Shaft for a twin-plunger pump: 200 rpm, 1.8 N m peak, 120 a year.

Measure x along the shaft from the middle of the pump block. Two bearings, 12 mm in bore and 6 wide, lie with their outer faces at x ±42. Their inner rings are 15.8 across and are bonded to the shaft with retaining compound, so that it can't creep round in them. Two cams with 12 mm bores meet hub to hub at x 0; each is pushed backward with up to 155 N at x ±20. Each has an M4 set screw at x ±8.75, and both screws are tightened from behind, in the same position of the shaft. The cams are made so that they then stand half a turn apart.

A belt pulley with a 12 mm bore bears on the right-hand bearing's inner ring and ends at x 61.5. Its set screw, at x 48.5, is tightened from above in that same position. Allow 200 N of belt pull at x 56.5. The shaft must slide in from the left through bearings and cams, and must not wander endways.

The bores set the diameter. The shaft is 11.98 mm, so that it slides through bearings and cams, and is turned from 42CrMo4 between chuck and centre, then oiled. The oil must come off both bearing seats before they are bonded.

The load is light. The belt bends it most, at the right bearing: 200 N × 17.5 mm on 169 mm³ is 21 MPa. Twist adds about 5 MPa.

A 15 mm head, 3 mm thick, stops against the left bearing at x -42. It is smaller than the 15.8 mm inner ring, so it can't rub on the outer one. With the pulley against the other bearing, the shaft stays put endways. It ends at x 62, just past the pulley.

Three milled flats, 6 mm long and 5.5 mm from the axis, take the set screws and keep burrs below the sliding diameter. The two for the cams face the same way; the pulley's is a quarter turn round, facing up.

The part in CadQuery (millimetres):

```python
"""Camshaft.

z is the x of the text, from the middle of the pump block; x points backward and y up while the set screws are tightened.
"""

import cadquery as cq

HEAD_PITCH = 40
BLOCK_W = 84
CAM_T = 5
CAMSHAFT_D = 12
CAM_HUB_L = (HEAD_PITCH - CAM_T) / 2
BELT_X = 52


def both(size, middle=0):
    return (middle - size / 2, middle + size / 2)


CAM_SCREWS_X = both(CAM_HUB_L)
CAMSHAFT_R = CAMSHAFT_D / 2 - 0.01  # it slides through bearings and cams
CAMSHAFT = [
    (7.2, -BLOCK_W / 2 - 3),
    (7.5, -BLOCK_W / 2 - 2.7),
    (7.5, -BLOCK_W / 2),
    (CAMSHAFT_R, -BLOCK_W / 2),
    (CAMSHAFT_R, BELT_X + 9.5),
    (CAMSHAFT_R - 0.5, BELT_X + 10),
]
PULLEY_SCREW_X, SHAFT_FLAT, FLAT_L = BELT_X - 3.5, 5.5, 6

cam_flats = (
    cq.Workplane("XY")
    .pushPoints([(SHAFT_FLAT, 0, x) for x in CAM_SCREWS_X])
    .box(CAMSHAFT_D, CAMSHAFT_D, FLAT_L, centered=(False, True, True))
)
pulley_flat = cq.Workplane("XY", origin=(0, SHAFT_FLAT, PULLEY_SCREW_X)).box(
    CAMSHAFT_D, CAMSHAFT_D, FLAT_L, centered=(True, False, True)
)

shaft = (
    cq.Workplane("XZ")
    .polyline([(0, CAMSHAFT[0][1]), *CAMSHAFT, (0, CAMSHAFT[-1][1])])
    .close()
    .revolve(360, (0, 0, 0), (0, 1, 0))
    .cut(cam_flats)
    .cut(pulley_flat)
)

result = shaft
```
